This is the left wall of a small indoor tracked robot and carries its running gear; positions are mm (behind the middle wheel's axle, above the floor). Outside sit M5 axles at (-90, 23.3), (0, 23.3) and (90, 23.3), an idler at (-117.5, 57.5) that shifts 2 forward, and a roller at 18, adjustable from 70 to 91 high; inside, a gearmotor at (125, 56.5) with a 7 mm boss and M3 screws 8.5 before and behind, a circuit board on M3 at (32, 88.5), (63, 88.5), (47.5, 75.5), and cross plates on M3 at (-88, 46), (-60, 46), (147, 53.5), (147, 65.5), (-102.6, 62.8), (-93.8, 73.6), (-73, 80), (-41.5, 80). A deck rests at 119 on M3 screws at -12 and 116, 11 in from the outer face, and its outermost M3 holes, at 20 and 84 and 11.5 in, need room below for nut and washer; it carries 49 N, the idler up to 69 N at 26 outboard, hands touch the edges, and 2,000 are needed yearly.

Every axle must keep its place relative to the others, so all holes belong in one flat blank: 2 mm 5052-H32, laser cut, with a single bend for the deck's flange. That bend has 2 mm inside radius and moves no axle hole.

Fixed axles get 5.3 mm holes. The idler gets a 2 mm slot and the roller an upright one, 21 mm between end centres. The motor's boss sits in a 7.2 mm hole.

The flange is 12 mm wide from the outer face and widens to 18 at the deck screws. Two notches, 9 mm long, narrow it to 8 under the deck's outermost holes. If one screw took all 49 N, at a 10 mm lever on 15 mm of sheet, the stress would be 49 MPa, well under yield.

The lower edge rises to 27.5 mm between the axles and dips in rounded lobes round them. Two slanted windows and one in the upper part take out weight. The board's three holes belong to a full spare motor pattern. The outline and larger openings are broken by 0.3 mm for hands.

The model, in FreeCAD:

```python
"""Left side plate."""

import FreeCAD as App
import Part
from FreeCAD import Vector
from math import cos, pi, radians, sin, tan

SHEET = 2
BEND_R = 2  # inside
BEND = BEND_R + SHEET  # outside
M3_HOLE = 3.4
M5_HOLE = 5.3
INNER_X = 67  # inner face of a side plate
OUTER_X = INNER_X + SHEET
FLANGE_Z = 119  # top of the side plates
AXLE_Z = 23.3  # a wheel's radius and the track's thickness
WHEELBASE = 180
ROAD_WHEELS = [(k * WHEELBASE / 2, AXLE_Z) for k in (-1, 0, 1)]
IDLER = (-117.5, 57.5)
SPROCKET = (125, 56.5)
ROLLER_Y = 18
ROLLER_SLOT = (70, 91)  # lowest and highest place of the return roller
IDLER_TRAVEL = 2  # forward, in a slot under its nut and spacer
FLANGE_Y = (-23, 126)
FLANGE_W = 12
TAB_W, TAB_PAST = 18, 5  # the flange widens under each deck screw, and narrows again so far past it
NOTCH_L, NOTCH_DEPTH = 9, 4  # room for nut and washer under the deck's outermost holes
EDGE_Z = 27.5  # lower edge between the axle lobes
LOBE_R, LOBE_HALF = 9.5, 24
TAIL_Y, TAIL_Z = 157, (46, 73)
SIDE_OUTLINE = [
    (-140, 67.5, LOBE_R), (-92, 12.5, LOBE_R), (LOBE_HALF - WHEELBASE / 2, EDGE_Z, 8), (-LOBE_HALF, EDGE_Z, 8), (0, 14, LOBE_R),
    (LOBE_HALF, EDGE_Z, 8), (WHEELBASE / 2 - LOBE_HALF, EDGE_Z, 8), (90, 14, LOBE_R), (TAIL_Y, TAIL_Z[0], 4), (TAIL_Y, TAIL_Z[1], 4),
    (72, 86.5, 4), (110, 104, 12), (134, 106, 4), (134, 113.5, 4), (FLANGE_Y[1], FLANGE_Z - BEND, 0),
    (FLANGE_Y[0], FLANGE_Z - BEND, 0), (-9.5, 110.5, 4), (-36.5, 91.5, 5), (-95, 91.5, 3), (-117, 67.5, 3),
]
WINDOW_Z = (53, 69.5)
WINDOW_LEAN, WINDOW_R = 6, 4.5
WINDOWS_Y = [(-51, 7), (27, 69)]  # along their upper edges
PILLAR_WINDOW = [(-22, 95, 1.5), (2, 97, 4), (24, 109, 1.5), (-4, 109, 4)]
SPARE_AXLE_RISE, SPARE_AXLE_L, SPARE_AXLE_W = 11, 10.5, 8.5  # openings over the middle and rear axles
SMALL_HOLES = [(21, 42), (129, 110)]
UPPER_MOTOR = (47.5, 95.5)  # spare place for a motor
UPPER_MOTOR_HOLE = 11
BIG_MOTOR_OFFSET, BIG_MOTOR_CIRCLE, MID_MOTOR_R, MOTOR_SIDE_HOLES = 7, 31, 13, 12  # patterns of the 37 and 33 mm motors
MOTOR_HOLE = 3.2
BRUSHED_RIM = 70  # openings with a longer rim than this take a finger, and have their edges broken like the outline
DECK_Y = (-24, 128)
DECK_SCREWS = [(x, y) for x in (58, -58) for y in (-12, 116)]
DECK_MID_Y = sum(DECK_Y) / 2
BRACKET_HOLES = [(57.5, 32), (53, 39.5), (53, 55.5), (34.5, 32.5), (39, 40), (39, 56.5), (34, 63.5)]  # in each quarter, from the middle
HOOD_SCREWS = [(-73, 80), (-41.5, 80)]
GRILLE_AT, GRILLE_LEAN = (-106, 74.5), 39
GRILLE_SCREW_GAP = 14
CHEEK_SCREW_DEPTH = 10
FLOOR_Z = 36  # underside
FLOOR_SCREWS = [(y, FLOOR_Z + CHEEK_SCREW_DEPTH) for y in (-88, -60)]
REAR_Z = sum(TAIL_Z) / 2
REAR_SCREW_GAP = 12
EDGE_BREAK = 0.3
BOSS_D = 7
MOTOR_SCREW_GAP = 17


def around(centre, radius, angle):
    return centre[0] + radius * cos(angle), centre[1] + radius * sin(angle)


GRILLE_SCREWS = [around(around(GRILLE_AT, CHEEK_SCREW_DEPTH, -radians(GRILLE_LEAN)), k * GRILLE_SCREW_GAP / 2, radians(90 - GRILLE_LEAN)) for k in (-1, 1)]
REAR_SCREWS = [(TAIL_Y - CHEEK_SCREW_DEPTH, REAR_Z + k * REAR_SCREW_GAP / 2) for k in (-1, 1)]
SIDE_SCREWS = FLOOR_SCREWS + REAR_SCREWS + GRILLE_SCREWS + HOOD_SCREWS


def rounded(corners):
    """A polygon of (u, v, radius) corners."""
    points = [Vector(u, v, 0) for u, v, radius in corners]
    starts, ends, arcs = [], [], []
    for k, corner in enumerate(points):
        radius = corners[k][2]
        if not radius:
            starts.append(corner)
            ends.append(corner)
            arcs.append(None)
            continue
        back = (points[k - 1] - corner).normalize()
        ahead = (points[(k + 1) % len(points)] - corner).normalize()
        half = back.getAngle(ahead) / 2
        start = corner + back * (radius / tan(half))
        end = corner + ahead * (radius / tan(half))
        middle = corner + (back + ahead).normalize() * (radius / sin(half) - radius)
        starts.append(start)
        ends.append(end)
        arcs.append(Part.Arc(start, middle, end).toShape())
    edges = []
    for k, arc in enumerate(arcs):
        edges.append(Part.LineSegment(ends[k - 1], starts[k]).toShape())
        if arc:
            edges.append(arc)
    return Part.Face(Part.Wire(edges))


def holes(places, d):
    return [Part.Face(Part.Wire(Part.makeCircle(d / 2, Vector(u, v, 0)))) for u, v in places]


def slot(first, last, d):
    """A slot of width d between the centres of its two ends."""
    a, b = Vector(first[0], first[1], 0), Vector(last[0], last[1], 0)
    along = (b - a).normalize() * (d / 2)
    side = Vector(-along.y, along.x, 0)
    return Part.Face(Part.Wire([
        Part.LineSegment(a - side, b - side).toShape(),
        Part.Arc(b - side, b + along, b + side).toShape(),
        Part.LineSegment(b + side, a + side).toShape(),
        Part.Arc(a + side, a - along, a - side).toShape(),
    ]))


def motor_pattern(shaft, toward):
    """Screw holes for the 25, 33 and 37 mm motors; the larger ones lie off their shaft, toward that angle."""
    way = radians(toward)
    middle = around(shaft, BIG_MOTOR_OFFSET, way)
    return (
        [around(middle, BIG_MOTOR_CIRCLE / 2, way + radians(30 + 60 * k)) for k in range(6)]
        + [around(shaft, k * MOTOR_SCREW_GAP / 2, way) for k in (-1, 1)]
        + [around(shaft, k * MOTOR_SIDE_HOLES, way + pi / 2) for k in (-1, 1)]
        + [around(middle, MID_MOTOR_R, way)]
    )


def side_web():
    """The upright part of a side plate, in (y, z)."""
    low, high = WINDOW_Z
    openings = []
    for y0, y1 in WINDOWS_Y:
        openings.append(rounded([(y0 + WINDOW_LEAN, low, WINDOW_R), (y1 + WINDOW_LEAN, low, WINDOW_R), (y1, high, WINDOW_R), (y0, high, WINDOW_R)]))
    openings.append(rounded(PILLAR_WINDOW))
    openings += holes(ROAD_WHEELS, M5_HOLE)
    openings.append(slot((IDLER[0] - IDLER_TRAVEL, IDLER[1]), IDLER, M5_HOLE))
    openings.append(slot((ROLLER_Y, ROLLER_SLOT[0]), (ROLLER_Y, ROLLER_SLOT[1]), M5_HOLE))
    reach = (SPARE_AXLE_L - SPARE_AXLE_W) / 2
    for y, z in ROAD_WHEELS[1:]:
        openings.append(slot((y - reach, z + SPARE_AXLE_RISE), (y + reach, z + SPARE_AXLE_RISE), SPARE_AXLE_W))
    openings += holes([SPROCKET], BOSS_D + 0.2)
    openings += holes([UPPER_MOTOR], UPPER_MOTOR_HOLE)
    openings += holes(motor_pattern(SPROCKET, 180) + motor_pattern(UPPER_MOTOR, -90), MOTOR_HOLE)
    openings += holes(SIDE_SCREWS + SMALL_HOLES, M3_HOLE)
    return rounded(SIDE_OUTLINE).cut(openings).Faces[0]


def side_flange():
    """The top flange, in (y, distance from the plate's outer face)."""
    y0, y1 = FLANGE_Y
    front, rear = DECK_SCREWS[0][1] + TAB_PAST, DECK_SCREWS[1][1] - TAB_PAST
    flange = rounded([(y0, BEND, 0), (y1, BEND, 0), (y1, TAB_W, 2), (rear, TAB_W, 2), (rear, FLANGE_W, 2), (front, FLANGE_W, 2), (front, TAB_W, 2), (y0, TAB_W, 2)])
    openings = []
    for y in [DECK_MID_Y + k * BRACKET_HOLES[0][1] for k in (-1, 1)]:
        left, right = y - NOTCH_L / 2, y + NOTCH_L / 2
        low, high = FLANGE_W - NOTCH_DEPTH, FLANGE_W + NOTCH_DEPTH
        openings.append(rounded([(left, low, 2), (right, low, 2), (right, high, 2), (left, high, 2)]))
    openings += holes([(y, OUTER_X - x) for x, y in DECK_SCREWS if x > 0], M3_HOLE)
    return flange.cut(openings).Faces[0]


def bend_section(x, z, y):
    """The section at y of a square bend whose outer faces meet at (x, z)."""
    def at(radius, angle):
        u, w = around((x - BEND, z - BEND), radius, radians(angle))
        return Vector(u, y, w)

    return Part.Face(Part.Wire([
        Part.Arc(at(BEND, 0), at(BEND, 45), at(BEND, 90)).toShape(),
        Part.LineSegment(at(BEND, 90), at(BEND_R, 90)).toShape(),
        Part.Arc(at(BEND_R, 90), at(BEND_R, 45), at(BEND_R, 0)).toShape(),
        Part.LineSegment(at(BEND_R, 0), at(BEND, 0)).toShape(),
    ]))


def brushed_sheet(sketch, root):
    """A sheet under z = 0 with its outline and windows broken on both faces, but for the edge at y = root, where the bend begins."""
    sheet = sketch.extrude(Vector(0, 0, -SHEET))
    faces = [face for face in sheet.Faces if face.BoundBox.ZLength < 0.01]
    rims = [wire for face in faces for wire in face.Wires if wire.Length > BRUSHED_RIM]
    return sheet.makeChamfer(EDGE_BREAK, [edge for wire in rims for edge in wire.Edges if abs(edge.CenterOfMass.y - root) > 0.01])


def make_left_side_plate():
    # sketch x and y become y and z
    upright = App.Placement(Vector(0, 0, 0), App.Rotation(Vector(1, 1, 1), 120))
    web = brushed_sheet(side_web(), FLANGE_Z - BEND).transformed(upright.toMatrix())
    bend = bend_section(0, FLANGE_Z, FLANGE_Y[0]).extrude(Vector(0, FLANGE_Y[1] - FLANGE_Y[0], 0))
    # sketch x and y become y and -x
    on_top = App.Placement(Vector(0, 0, FLANGE_Z), App.Rotation(Vector(0, 0, 1), 90))
    flange = brushed_sheet(side_flange(), BEND).transformed(on_top.toMatrix())
    return web.fuse([bend, flange]).removeSplitter()


result = make_left_side_plate()
Part.show(result)
```
